Needed: 50,000 covers a year for the roller drive of a robot vacuum. The drive case is open on its outer side. Measure from its rim and from the roller axis, x rearward and y up.

- The rim has a 1.8 mm wall and follows arcs of R13.4 about the roller axis, R14.8 about a gear pin at (−4.8, 27.1) and R13.2 about the motor at (−18.4, 33.5).
- Screws of 2.2 mm go in at (14, 8), (−22.2, 10.2) and (2, 41.6).
- Pulley and gear end 1 mm inside the rim and must not wander outward.
- The gear's 2 mm pin ends 1.6 beyond the rim and needs support.
- The roller's pulley has one ball bearing at its far end. The belt tilts it, so its 4 mm acetal stub, ending 0.8 beyond the rim, needs a steady: 8 N at peak, 3.5 N running, 1,200 rpm.

The chassis leaves 4.6 mm beyond the rim. Hair and fine dust are about.

A single ball bearing cannot hold the pulley straight against the belt, so this cover is also a plain bearing. That decides the material: acetal, injection moulded, which runs better against a turning stub than ABS would.

The stub turns in a 4.2 mm blind bore and is held over 1.6 mm. At 8 N that is 8 / (4 × 1.6) = 1.3 MPa. With acetal on acetal at this speed it needs grease, and its life has to be tested.

The plate is 2 mm thick. Two pads reach 0.8 mm into the case and stop 0.2 mm short of pulley and gear, which keeps both in place. The pin's end sits in a 2.03 mm blind hole, under a boss that stands 0.8 mm out of the plate. Pin and stub enter their holes first and locate the cover before the three screws go in; a short rib round the motor's end follows them into the case with 0.15 mm of play.

The model, in build123d:

```python
"""Drive cover. x rearward and y up from the roller axis; z runs outward, and the drive case's rim is at z = 13.4."""

import math
from build123d import *

DRAFT = 0.7
THIN = 2  # the plate
SMALL_CLEAR = 2.4
SMALL_BOSS = 5
WHEEL_STAGES = [(0.5, 13, 47), (0.6, 12, 50), (0.8, 12, 46)]  # module, teeth of pinion and wheel
ROLLER_STAGE = WHEEL_STAGES[0]
BELT_C = 27.53
BELT_ANGLE, MOTOR_ANGLE, DRIVE_DEPTH = 100, 155, 13.4
DRIVE_R = (13.4, 14.8, 13.2)
DRIVE_COVER_SCREWS = [(14, 8), (-22.2, 10.2), (2, 41.6)]


def polar(r, angle, about=(0, 0)):
    return about[0] + r * math.cos(math.radians(angle)), about[1] + r * math.sin(math.radians(angle))


def closed(edges):
    face = Face(Wire(edges))
    return face if face.normal_at().Z > 0 else -face


def disc(d, at=(0, 0)):
    return Pos(*at) * Face(Wire.make_circle(d / 2))


def hull(*circles):
    """The band round circles (x, y, radius), listed anticlockwise."""
    pairs = list(zip(circles, circles[1:] + circles[:1]))
    normals = [math.degrees(math.atan2(b[1] - a[1], b[0] - a[0]) - math.acos((a[2] - b[2]) / math.dist(a[:2], b[:2]))) for a, b in pairs]
    lines = [Edge.make_line(polar(a[2], n, a), polar(b[2], n, b)) for (a, b), n in zip(pairs, normals)]
    arcs = [Edge.make_three_point_arc(*(polar(c[2], m + k * ((n - m) % 360) / 2, c) for k in range(3))) for c, m, n in zip(circles, normals[-1:] + normals[:-1], normals)]
    return closed(lines + arcs)


def prism(sketch, z0, z1, draft=DRAFT):
    """The sketch extruded from z0, where it has its size, to z1, with draft."""
    solid = Solid.extrude(Pos(0, 0, z0) * sketch.face(), (0, 0, z1 - z0))
    if not draft:
        return solid
    return solid.draft([f for f in solid.faces() if abs(f.normal_at().Z) < 0.5], Plane((0, 0, z0), z_dir=(0, 0, z1 - z0)), draft)


def rod(d, z0, z1, at=(0, 0)):
    return prism(disc(d, at), z0, z1, 0)


def join(*shapes):
    add(list(shapes))


def cut(*shapes):
    add(list(shapes), mode=Mode.SUBTRACT)


IDLER_AT = polar(BELT_C, BELT_ANGLE)
ROLLER_MOTOR_AT = polar(ROLLER_STAGE[0] * sum(ROLLER_STAGE[1:]) / 2, MOTOR_ANGLE, IDLER_AT)


def drive_outline(grow=0):
    return hull((0, 0, DRIVE_R[0] + grow), (*IDLER_AT, DRIVE_R[1] + grow), (*ROLLER_MOTOR_AT, DRIVE_R[2] + grow))


def drive_with_ears():
    return drive_outline() + [disc(SMALL_BOSS + 0.4, at) for at in DRIVE_COVER_SCREWS]


inner = DRIVE_DEPTH - 0.8
with BuildPart() as cover:
    join(prism(drive_with_ears(), DRIVE_DEPTH, DRIVE_DEPTH + THIN, 0), rod(5, inner, DRIVE_DEPTH + THIN + 0.8, IDLER_AT), rod(7.4, inner, DRIVE_DEPTH + 1))
    join(prism((drive_outline(-1.95) - drive_outline(-3)) & disc(34, ROLLER_MOTOR_AT), DRIVE_DEPTH + 0.5, inner - 0.4, 0))
    cut(rod(2.03, inner - 1, DRIVE_DEPTH + 1.75, IDLER_AT), rod(4.2, inner - 1, DRIVE_DEPTH + 1.05), *(rod(SMALL_CLEAR, inner, DRIVE_DEPTH + 3, at) for at in DRIVE_COVER_SCREWS))

result = cover.part
```
